Carries a toy car's solar panel and lets it tilt about a friction pivot.

Datum: the pivot axis where it leaves the support arm's face; y into the arm, z toward the panel.

- The arm has a 10 mm round eye with a 4.8 mm journal standing 1.0 mm out of the face. A washer sits on the journal's end, and a wave washer, 5 × 10 mm, needs 0.4 mm of that length. This part takes the rest and is pressed on the eye with 30 N.
- Panel: 65 × 65 mm, glued through a 1 mm pad whose lower face lies at z 8. Its side edges are at y −30 and +35. Its back has no holes.
- A tape on the panel's back begins at y −3; stay clear of it.
- The arm's bar is 5.8 mm wide and must pass beneath while tilting.
- Loads: 45 N mm to tilt; 2 N on any panel edge. Keep the glue below 0.2 MPa.
- Damp storage. 50,000 a year.

The journal fixes the thickness: 1.0 mm less 0.4 mm for the wave washer leaves 0.6 mm. An L of S355 sheet gives both the ear on the pivot and the flat for the glue.

The flat offers 22 × 16 mm beyond the bend. Its middle lies 38.5 mm from the farther panel edge, so 2 N there puts 77 N mm on the glue, about 0.09 MPa at its edge, or 0.14 MPa with the 2 N at a corner. The flat reaches over the arm, away from the tape.

The ear's hole is 5 mm, 0.2 mm larger than the journal, and lies 8 mm below the flat's top. The ear narrows at 45° to a 5 mm radius that follows the eye. Across the hole 9.1 mm of steel remains, stressed to about 130 MPa by the 2 N.

It is stamped in a progressive die, with a 2.2 mm pilot hole in the flat, then tumbled and coated.

CAD program (CadQuery, mm):

```python
"""Panel seat. An L with its outside corner on the x axis: a flat for the pad toward +y, with the die's pilot hole, and the pivot's ear toward +z.
It is drawn upside down to the brief: the panel lies toward -z and the pivot at z 8. Here y starts at the ear's outer face, and the arm's face is at y 0.6."""

from math import cos, radians, sin, tan
import cadquery as cq

PITCH = 5
HOLE_D = 2.2  # the die's pilot hole
SHEET_T, BEND_R = 0.6, 0.5
BRACKET_HOLE = 3  # with PITCH, it sets the pivot's distance from the flat's top
BRACKET_CORNER = 1
SEAT_L, SEAT_W = 22, 16  # the flat that the panel's pad covers
EAR_FLANK, EAR_HOLE_D = 45, 5
EYE_D = 10
PIVOT_DROP = BRACKET_HOLE + PITCH  # from the seat's top down to the pivot
SEAT_LEG = BEND_R + SHEET_T + SEAT_W
EAR_APEX = PIVOT_DROP + EYE_D / 2 / cos(radians(EAR_FLANK))  # where the ear's flanks would meet
EAR_SHOULDER = EAR_APEX - SEAT_L / 2 * tan(radians(EAR_FLANK))

side = SEAT_L / 2
section = (
    cq.Workplane("YZ")
    .moveTo(SEAT_LEG, 0)
    .lineTo(BEND_R + SHEET_T, 0)
    .tangentArcPoint((-BEND_R - SHEET_T, BEND_R + SHEET_T))
    .lineTo(0, EAR_APEX)
    .lineTo(SHEET_T, EAR_APEX)
    .lineTo(SHEET_T, SHEET_T + BEND_R)
    .tangentArcPoint((BEND_R, -BEND_R))
    .lineTo(SEAT_LEG, SHEET_T)
    .close()
    .extrude(SEAT_L, both=True)
)

# where the shoulder's rounding and the eye meet the straight flanks
setback = BRACKET_CORNER * tan(radians(90 - EAR_FLANK) / 2)
shoulder_x = side - setback * cos(radians(EAR_FLANK))
shoulder_z = EAR_SHOULDER + setback * sin(radians(EAR_FLANK))
eye_x = EYE_D / 2 * sin(radians(EAR_FLANK))
eye_z = PIVOT_DROP + EYE_D / 2 * cos(radians(EAR_FLANK))
ear = (
    cq.Workplane("XZ")
    .moveTo(-side, 0)
    .lineTo(side, 0)
    .lineTo(side, EAR_SHOULDER - setback)
    .tangentArcPoint((shoulder_x, shoulder_z), relative=False)
    .lineTo(eye_x, eye_z)
    .threePointArc((0, PIVOT_DROP + EYE_D / 2), (-eye_x, eye_z))
    .lineTo(-shoulder_x, shoulder_z)
    .tangentArcPoint((-side, EAR_SHOULDER - setback), relative=False)
    .close()
    .moveTo(0, PIVOT_DROP)
    .circle(EAR_HOLE_D / 2)
    .extrude(-SEAT_LEG)
)

seat = (
    section.intersect(ear)
    .edges("|Z and >Y")
    .fillet(BRACKET_CORNER)
    .cut(
        cq.Workplane("XY")
        .center(0, SEAT_LEG - SEAT_W / 2)
        .circle(HOLE_D / 2)
        .extrude(SHEET_T)
    )
)

result = seat
```
